At each corner of a toy quadcopter one piece has to hold the motor, join it to the arm and stand on the floor. Make 800,000 a year, the same for all corners.

Sizes in mm from the motor's axis at floor level, x outward along the arm:
- Motor: can 7 diameter, 20 long, top face at z 33.8, with a 2.4 nose and the shaft above. It pushes up with 0.23 N, twists with 1.2 mN·m and needs cooling air.
- Propeller: hub 3.3 diameter down to z 34.8; blades sweep above z 36.
- Arm: carbon tube 3 ±0.03 square, bore 2, axis z 32, ending at x -11.5. Two motor leads, rising beside the can at x -4.4, and two lamp leads enter it.
- Lamp: 3 diameter, 5.3 long, pointing down, base at x -9.5, z 25.5.
- Motor retainer: lies inside x 4.2, below z 19.1. Its lug, 0.8 thick, sits at x 5.65, z 13.5 on a face at y 1.2, with a 1.2 x 4 screw.

A hard landing puts 8 N on the foot.

I mould socket, motor seat, lamp seat and leg together in PA6, parted in the plane of the leg, with slides for the three seats. A joint between leg and socket would sit right in the landing load.

Three ribs grip the can in a 6.9 mm bore, tight enough to take the motor's twist. The bore must be held to ±0.045 mm, gauged in conditioned nylon, because a moulding's general tolerance could use up the whole 0.1 mm of grip. The gaps between them let air reach the steel. A fourth rib above them has a lip with a 5 mm opening, which stops the can at z 33.8 and takes the thrust, and the propeller's hub turns freely inside it.

The arm's socket is 2.9 mm square and 7.5 mm deep. Behind it, a roof sloping at 45° turns the motor leads into the tube as they are fed in. The lamp pushes into a 3.1 mm bore with four small crush ribs.

The leg is a 1 mm web with six holes, to save weight. Its back edge is 1.7 mm thick at the top; from the screw down both edges are 2.2 mm, where a sideways landing bends it. It ends in a ball foot.

The model, in CadQuery:

```python
"""Motor mount."""

import math
import cadquery as cq

DRAFT = 1
TAPER = 0.1
BOOM, BOOM_Z = 3, 32
BOOM_END = -11.5
SOCKET, SOCKET_R = 4.5, 0.6
SOCKET_BORE, SOCKET_LEAD = BOOM - 0.1, 0.2  # a press fit on all four faces, held to +-0.05 by a square plug gauge in conditioned nylon
PASSAGE = 2.2  # for the four leads of an arm
MOTOR_D, MOTOR_TOP = 7, 33.8
RIB_R, RIB_T, RIB_PITCH, RIB_Z, MOUNT_TOP = 4.5, 1.15, 2.65, 25.6, 35
RIB_TIP, RIB_TIP_R = 6.7, 1.2
MOUNT_BORE = MOTOR_D - 0.1
LIP_BORE, BORE_LEAD = 5, 0.3
PIP_X, PIP_D, PIP_H = 4.6, 1.4, 0.2  # the gate's stub on the top rib
SPINE_X, SOCKET_MOUTH = -6.2, -19
WIREWAY_X, WIREWAY_W = -5.2, 1.6  # its roof slopes, and so turns the motor's leads into the socket
KEEL_T = 2.2
LAMP_X, LAMP_BOSS_D, LAMP_BOSS_Z = -9.5, 4.4, 22.3
LAMP_D = 3
LAMP_TOP = 25.5
LAMP_BORE = LAMP_D + 0.1
LAMP_WAY = 1.4
CRUSH, CRUSH_R = 0.1, 0.3  # V ribs that the lamp flattens by so much a side
LEG_T, LEG_IN, LEG_NECK_Z = 1, 4.3, 32.3
FLANGE_T, FLANGE_W = 1.7, 0.7  # the stiff back edge of the leg
SHIN_T, SHIN_W, SHIN_BLEND, SHIN_SINK_D = 2.2, 0.9, 7, 2.7  # below the screw both edges are thicker, against a sideways landing
LEG_BACK = [(9.2, 29.4), (8.7, 21), (8.6, 14), (9.1, 7), (10.2, 1.5)]
LEG_FRONT = [(9.3, 1), (6, 5.6), (4.7, 9), (LEG_IN + 0.05, 12)]
LEG_HOLES, LEG_HOLE_D = [(7.3, 27.9), (7, 23.8), (6.7, 19.5), (6.6, 16), (6.8, 10.7), (7.5, 6.6)], 1.9
FOOT_X, FOOT_R = 9.9, 1.15
PILOT_D = 0.95
CUP_SCREW, LEG_BOSS_D, LEG_BOSS_L = (5.65, 13.5), 2.6, 3.4
LUG_Y = 1.2


def tan(degrees):
    return math.tan(math.radians(degrees))


def rib_section(z0, z1, reach=RIB_R + 0.5):
    """A rib seen along the arm: drafted both ways from the parting at y = 0."""
    thin = reach * tan(DRAFT)
    return [(0, z0), (reach, z0 + thin), (reach, z1 - thin), (0, z1), (-reach, z1 - thin), (-reach, z0 + thin)]


def boom_pocket(plane, depth):
    """The square bore of a socket, with a lead-in; the plane lies on the mouth and looks inward."""
    lead = (
        cq.Workplane(plane)
        .rect(SOCKET_BORE + 2 * SOCKET_LEAD, SOCKET_BORE + 2 * SOCKET_LEAD)
        .extrude(3 * SOCKET_LEAD, taper=25)
    )
    return cq.Workplane(plane).rect(SOCKET_BORE, SOCKET_BORE).extrude(depth).union(lead)


def ribbed_bore(plane, d, pin_d, depth, lead):
    """A round bore with four crush ribs that grip a pin, and a lead-in; the plane lies on the mouth and looks inward."""
    # the negative radius points the ribs' edges at the axis
    crush_ribs = (
        cq.Workplane(plane)
        .polarArray(-(pin_d / 2 - CRUSH + CRUSH_R), 45, 360, 4)
        .polygon(3, 2 * CRUSH_R)
        .extrude(depth)
    )
    cone = cq.Solid.makeCone(d / 2 + lead, pin_d / 2 - 1.5 * CRUSH, 1.5 * BORE_LEAD, plane.origin, plane.zDir)
    return cq.Workplane(plane).circle(d / 2).extrude(depth).cut(crush_ribs).union(cone)


def leg_flanges(neck):
    """The thick edges of the leg: all down its back, and from the screw to the foot in front."""
    inside = [(x - FLANGE_W, z - 0.3 * (k == 0)) for k, (x, z) in enumerate(LEG_BACK)]
    back = (
        cq.Workplane("XZ")
        .polyline([
            inside[0], (neck - FLANGE_W, LEG_NECK_Z - 0.3), (neck - FLANGE_W, MOTOR_TOP),
            (neck, MOTOR_TOP), (neck, LEG_NECK_Z), LEG_BACK[0],
        ])
        .spline(LEG_BACK[1:], includeCurrent=True)
        .lineTo(*inside[-1])
        .spline(inside[-2::-1], includeCurrent=True)
        .close()
        .extrude(SHIN_T / 2, both=True)
    )
    inside = [LEG_BACK[-1], *((x + SHIN_W, z) for x, z in LEG_FRONT[1:])]
    front = (
        cq.Workplane("XZ")
        .moveTo(*LEG_FRONT[0])
        .spline(LEG_FRONT[1:], includeCurrent=True)
        .lineTo(LEG_IN, CUP_SCREW[1])
        .lineTo(*CUP_SCREW)
        .lineTo(*inside[-1])
        .spline(inside[-2::-1], includeCurrent=True)
        .close()
        .extrude(SHIN_T / 2, both=True)
    )
    knee = CUP_SCREW[1] + LEG_BOSS_D / 2
    half = [(SHIN_T / 2, 0), (SHIN_T / 2, knee), (FLANGE_T / 2, knee + SHIN_BLEND), (FLANGE_T / 2, MOUNT_TOP)]
    thickness = (
        cq.Workplane("YZ")
        .polyline([*half, *((-y, z) for y, z in half[::-1])])
        .close()
        .extrude(2 * FOOT_X)
    )
    flanges = back.union(front).intersect(thickness)
    for side in (1, -1):
        for x, z in LEG_HOLES:
            if z < knee + SHIN_BLEND:
                flanges = flanges.cut(cq.Solid.makeCone(
                    LEG_HOLE_D / 2 - 0.05, SHIN_SINK_D / 2, (SHIN_T - LEG_T) / 2,
                    cq.Vector(x, side * LEG_T / 2, z), cq.Vector(0, side, 0),
                ))
    return flanges


mouth = cq.Plane(origin=(SOCKET_MOUTH, 0, BOOM_Z), xDir=(0, 1, 0), normal=(1, 0, 0))
ribs = [(RIB_Z + k * RIB_PITCH, RIB_Z + k * RIB_PITCH + RIB_T) for k in range(3)] + [(RIB_Z + 3 * RIB_PITCH, MOUNT_TOP)]
tip, socket_z = RIB_TIP - RIB_TIP_R, BOOM_Z - SOCKET / 2
flank = math.acos((RIB_R - RIB_TIP_R) / tip)
c, s = math.cos(flank), math.sin(flank)

# four pointed ribs round the can
sections = cq.Workplane("YZ")
for z0, z1 in ribs:
    sections = sections.polyline(rib_section(z0, z1)).close()
mount = (
    cq.Workplane("XY", origin=(0, 0, RIB_Z))
    .moveTo(RIB_R * c, -RIB_R * s)
    .lineTo(tip + RIB_TIP_R * c, -RIB_TIP_R * s)
    .threePointArc((RIB_TIP, 0), (tip + RIB_TIP_R * c, RIB_TIP_R * s))
    .lineTo(RIB_R * c, RIB_R * s)
    .threePointArc((-RIB_R, 0), (RIB_R * c, -RIB_R * s))
    .close()
    .extrude(MOUNT_TOP - RIB_Z)
    .intersect(sections.extrude(RIB_TIP + 1, both=True))
)
pip = cq.Workplane("XY", origin=(PIP_X, 0, MOTOR_TOP)).circle(PIP_D / 2).extrude(MOUNT_TOP + PIP_H - MOTOR_TOP)
mount = mount.union(pip)

# spine, socket, keel and lamp boss
spine = (
    cq.Workplane("YZ", origin=(SPINE_X, 0, 0))
    .polyline(rib_section(RIB_Z, MOUNT_TOP, SOCKET / 2))
    .close()
    .extrude(-SPINE_X - LIP_BORE / 2)
)
socket = (
    cq.Workplane(mouth)
    .rect(SOCKET, SOCKET)
    .extrude(SPINE_X - SOCKET_MOUTH)
    .edges("|X")
    .fillet(SOCKET_R)
)
keel = (
    cq.Workplane("XZ")
    .polyline([(SOCKET_MOUTH + 1, socket_z), (LAMP_X, RIB_Z + 0.6), (SPINE_X, RIB_Z + 0.6), (SPINE_X, socket_z)])
    .close()
    .extrude(KEEL_T / 2, both=True)
)
lamp_boss = (
    cq.Workplane("XY", origin=(LAMP_X, 0, LAMP_BOSS_Z))
    .circle(LAMP_BOSS_D / 2)
    .extrude(socket_z + SOCKET_R - LAMP_BOSS_Z)
)
mount = mount.union(spine).union(socket).union(keel).union(lamp_boss)

# leg, foot and the boss for the cup's screw
neck = RIB_TIP - 0.3
leg = (
    cq.Workplane("XZ")
    .polyline([
        LEG_FRONT[-1], (LEG_IN, CUP_SCREW[1]), (LEG_IN, RIB_Z), (LIP_BORE / 2, RIB_Z),
        (LIP_BORE / 2, MOTOR_TOP), (neck, MOTOR_TOP), (neck, LEG_NECK_Z), LEG_BACK[0],
    ])
    .spline(LEG_BACK[1:], includeCurrent=True)
    .lineTo(*LEG_FRONT[0])
    .spline(LEG_FRONT[1:], includeCurrent=True)
    .close()
    .extrude(LEG_T / 2, both=True)
)
foot = cq.Workplane("XY", origin=(FOOT_X, 0, FOOT_R)).sphere(FOOT_R)
leg_boss = (
    cq.Workplane("XZ", origin=(0, LUG_Y, 0))
    .moveTo(*CUP_SCREW)
    .circle(LEG_BOSS_D / 2)
    .extrude(LEG_BOSS_L)
)
leg_holes = cq.Workplane("XZ").pushPoints(LEG_HOLES).circle(LEG_HOLE_D / 2).extrude(RIB_R, both=True)
pilot = cq.Workplane("XZ").moveTo(*CUP_SCREW).circle(PILOT_D / 2).extrude(LEG_BOSS_L, both=True)
mount = mount.union(leg).union(leg_flanges(neck)).union(foot).union(leg_boss).cut(leg_holes).cut(pilot)

# seats of motor, lamp and boom, and the ways for their leads
motor_seat = (
    cq.Workplane("XZ")
    .polyline([
        (0, RIB_Z), (MOUNT_BORE / 2 + BORE_LEAD, RIB_Z), (MOUNT_BORE / 2, RIB_Z + 1.5 * BORE_LEAD),
        (MOUNT_BORE / 2, MOTOR_TOP), (LIP_BORE / 2, MOTOR_TOP), (LIP_BORE / 2, MOUNT_TOP), (0, MOUNT_TOP),
    ])
    .close()
    .revolve(360, (0, 0, 0), (0, 1, 0))
)
roof = BOOM_Z + PASSAGE / 2
wireway = (
    cq.Workplane("XZ")
    .polyline([(WIREWAY_X, RIB_Z), (0, RIB_Z), (0, roof + WIREWAY_X), (WIREWAY_X, roof)])
    .close()
    .extrude(WIREWAY_W / 2, both=True)
)
lamp_plane = cq.Plane(origin=(LAMP_X, 0, LAMP_BOSS_Z), xDir=(1, 0, 0), normal=(0, 0, 1))
lamp_seat = ribbed_bore(lamp_plane, LAMP_BORE, LAMP_D, LAMP_TOP - LAMP_BOSS_Z, TAPER / 2)
lamp_way = (
    cq.Workplane("XY", origin=(LAMP_X, 0, LAMP_TOP))
    .slot2D(LAMP_BORE - 0.02, LAMP_WAY)
    .extrude(BOOM_Z - LAMP_TOP, taper=DRAFT / 2)
)
passage = (
    cq.Workplane(mouth)
    .workplane(offset=BOOM_END - SOCKET_MOUTH)
    .rect(PASSAGE, PASSAGE)
    .extrude(WIREWAY_X - BOOM_END, taper=DRAFT)
)
mount = (
    mount.cut(motor_seat)
    .cut(wireway)
    .cut(lamp_seat)
    .cut(lamp_way)
    .cut(boom_pocket(mouth, BOOM_END - SOCKET_MOUTH))
    .cut(passage)
)

result = mount
```
